We need a piece to join a bought torch mount to a robot's hollow tool flange. Zero is the flange's front face; plus is toward the torch.

The flange has a 62 h7 spigot reaching back to −6, a 75 mm collar behind that, a 44 bore, eight M4 threads on a 56 circle (0°, 45° and so on) and a 4 mm pin on the same circle at 22.5°, standing 5 out. At −13 lies the wrist's face, which doesn't turn.

The mount is 102 across. It has a spigot 70 across and 2 high with a 64 bore, 4 deep from the spigot's end, and eight M4 screws on a 93 circle, the first at 12°, reaching 8 mm past its seat. A 22 mm cable runs through the middle.

For setting the axis to zero, a 4 mm gauge pin must enter radially at −7, at 270°.

Load: 10 kg, 150 mm ahead, 45 N m in hard moves. Spatter. 500 a year.

The two bolt circles differ, 56 and 93 mm, so the piece is a ring that steps from one to the other. It is turned from 6061 tube, which keeps weight off the wrist.

A 5 mm web lies on the flange's face. Eight M4 screws pass it, with their heads in a recess 70 across and 3 deep that also centres the mount; the heads end inside the mount's 64 bore. At 45 N m each carries about 4 × 45/(8 × 0.056) = 400 N, little for an M4. A reamed hole over the pin sets the angle, and the bore stays at 44 for the cable.

Outside, the ring is 102 across like the mount. Its threads are 9.5 deep for the 8 mm of screw.

A skirt, bored 78 to clear the collar, reaches back to −12, 1 mm short of the wrist's face. It gives the gauge's 4 mm hole 12 mm of wall, of which the hole uses 6 and its drill point.

CAD program (FreeCAD, mm):

```python
"""Torch adapter. z runs along its axis toward the torch; the flange's front face, the brief's zero, is at z = 100."""

import math

import FreeCAD as App
import Part
from FreeCAD import Vector

Z = Vector(0, 0, 1)
FLANGE_X = 100
PITCHES = {4: 0.7}
TAP_DRILLS = {4: 3.3}
CLEARANCES = {4: 4.5}


def polar(radius, degrees):
    return radius * math.cos(math.radians(degrees)), radius * math.sin(math.radians(degrees))


def ring(z, circle, count, start=0):
    """The points of a bolt circle about the z axis."""
    return [Vector(*polar(circle / 2, start + 360 * k / count), z) for k in range(count)]


def drilled(at, way, d, depth, point=140):
    """A blind hole that starts at a point and runs against way; point is the drill's angle."""
    tip = d / 2 / math.tan(math.radians(point / 2))
    bore = Part.makeCylinder(d / 2, depth, at, way * -1)
    return bore.fuse(Part.makeCone(d / 2, 0, tip, at - way * depth, way * -1))


def tapped(at, way, d, depth):
    """A blind tapped hole, cut to the thread's outer diameter, with its tap drill below."""
    drill_depth = depth + 1.5 * PITCHES[d] + 0.3
    thread = Part.makeCylinder(d / 2, depth, at, way * -1)
    return thread.fuse(drilled(at, way, TAP_DRILLS[d], drill_depth))


def zero_hole(at, way):
    """Each axis has two of these, one in each link. At its zero they lie side by side, and the pins of the mastering gauge go into both."""
    # starts 1 mm outside the round face
    return drilled(at + way, way, 4, 6 + 1, point=118)


BLOCK_END = 87
TORCH_D, ADAPTER_END = 102, 108
START = BLOCK_END + 1
EDGE = 0.5

# The round piece: diameter, z at which it starts and ends
adapter = Part.makeCylinder(TORCH_D / 2, ADAPTER_END - START, Vector(0, 0, START))
for d, low, top in [
    (44, START, ADAPTER_END),
    (62, START, FLANGE_X),
    (78, START, FLANGE_X - 5),
    (70, ADAPTER_END - 3, ADAPTER_END),
]:
    adapter = adapter.cut(Part.makeCylinder(d / 2, top - low, Vector(0, 0, low)))
adapter = adapter.removeSplitter()

# Its outward edges are chamfered: diameter, z
sharp = [
    (TORCH_D, START),
    (TORCH_D, ADAPTER_END),
    (70, ADAPTER_END),
    (44, ADAPTER_END - 3),
    (44, FLANGE_X),
    (62, FLANGE_X - 5),
    (78, START),
]
edges = [
    e
    for e in adapter.Edges
    if isinstance(e.Curve, Part.Circle)
    and any(abs(2 * e.Curve.Radius - d) < 0.01 and abs(e.Curve.Center.z - z) < 0.01 for d, z in sharp)
]
adapter = adapter.makeChamfer(EDGE, edges)

# Tool bolts and dowel, through the flange
tools = [Part.makeCylinder(CLEARANCES[4] / 2, 5, p) for p in ring(FLANGE_X, 56, 8)]
tools += [Part.makeCylinder(4 / 2, 5, p) for p in ring(FLANGE_X, 56, 1, 22.5)]

# Sensor bolts
tools += [tapped(p, Z, 4, 9.5) for p in ring(ADAPTER_END, 93, 8, 12)]

tools.append(zero_hole(Vector(0, -TORCH_D / 2, BLOCK_END + 6), Vector(0, -1, 0)))

for tool in tools:
    adapter = adapter.cut(tool)

result = adapter.removeSplitter()
Part.show(result)
```
